Two flat radio sensors, each 200 × 50 × 12 mm, lie along the starboard shoulder of a 230 m/s target aircraft, on a removable cover of 178 mm outside radius. They need a smooth housing that lets radio through and stands sea water. Aft from its joint with a front fairing, which there is about 87 mm wide and 23 mm high, the sensors are centred at 150 and 385 mm; the cover has 6.6 mm holes on the fairing's centreline at 30, 270 and 500 mm for M5 screws from inside. The yearly need is 60.

Radio must pass, which rules out metal, and sixty a year would hardly repay a mould for a 585 mm shell. It is printed in PA12, then sealed and painted against water.

The section matches the front fairing at the joint and stays constant over both sensors, then sinks to the cover over the last 75 mm to close the flow. With 2.5 mm walls, about 21 mm stays free above the cover at the middle, and there is still over 14 mm some 30 mm to either side, so the 12 mm sensors fit under the curve. A wall closes the front end.

Three 12 mm bosses hang from the roof over the cover's holes, between and beyond the sensors. Each is bored 6 mm wide and 10 mm deep for an 8 mm long M5 insert, so no screw head stands in the airstream. The cover's wide holes let the nylon grow with heat and damp.

The part in CadQuery (millimetres):

```python
"""Shoulder fairing. The length that the printer holds.

Drawn on top of the body, not turned to its shoulder: the body's axis is y, and z points up from it.
Stations count aft from the tip of the aircraft's nose (y = -station); the joint with the front fairing is at 1650.
"""

import cadquery as cq

BODY_R = 178
BLISTER_JOINT = 1650
BLISTER_WALL = 2.5
BLISTER_SCREWS, BLISTER_BOSS = ((1545, 1625), (1680, 1920, 2150)), 12  # from inside, in holes that let the nylon grow
BLISTER_ROWS = [(1455, 8, 2), (1475, 24, 10), (1520, 38, 19), (1590, 44, 24), (BLISTER_JOINT, 44, 24),
                (2160, 44, 24), (2195, 43, 20), (2220, 41, 11), (2235, 38, 1)]  # station, half width, height
BODY_END = 3620
INSERT_LENGTH = 8


def blister_body(rows, wall, ruled=False):
    sections = []
    for station, half, height in rows:
        half, top = half - wall, BODY_R + height - wall
        foot = BODY_R - 14 - wall
        left, right = [[(side * half, foot), (side * half, top - 2), (side * half * 0.8, top)] for side in (-1, 1)]
        curve = cq.Edge.makeBezier([cq.Vector(x, -station, z) for x, z in (*left, (0, top + 3), *right[::-1])])
        sections.append(cq.Wire.assembleEdges([curve, cq.Edge.makeLine(curve.endPoint(), curve.startPoint())]))
    return cq.Workplane(obj=cq.Solid.makeLoft(sections, ruled))


runs = [BLISTER_ROWS[4:6], BLISTER_ROWS[5:]]
room = [(BLISTER_JOINT + BLISTER_WALL, *BLISTER_ROWS[4][1:]), *BLISTER_ROWS[5:7]]
screws = [(0, -station) for station in BLISTER_SCREWS[1]]

bosses = (
    cq.Workplane("XY", origin=(0, 0, BODY_R))
    .pushPoints(screws)
    .circle(BLISTER_BOSS / 2)
    .extrude(40, both=True)
)
hollow = blister_body(room, BLISTER_WALL, ruled=True).cut(bosses)

body = cq.Workplane("XZ").circle(BODY_R).extrude(BODY_END)
bores = (
    cq.Workplane("XY", origin=(0, 0, BODY_R - 2))
    .pushPoints(screws)
    .circle(6 / 2)
    .extrude(2 + INSERT_LENGTH + 2)
)

fairing = (
    blister_body(runs[0], 0)
    .union(blister_body(runs[1], 0))
    .cut(hollow)
    .cut(body)
    .cut(bores)
)

result = fairing
```
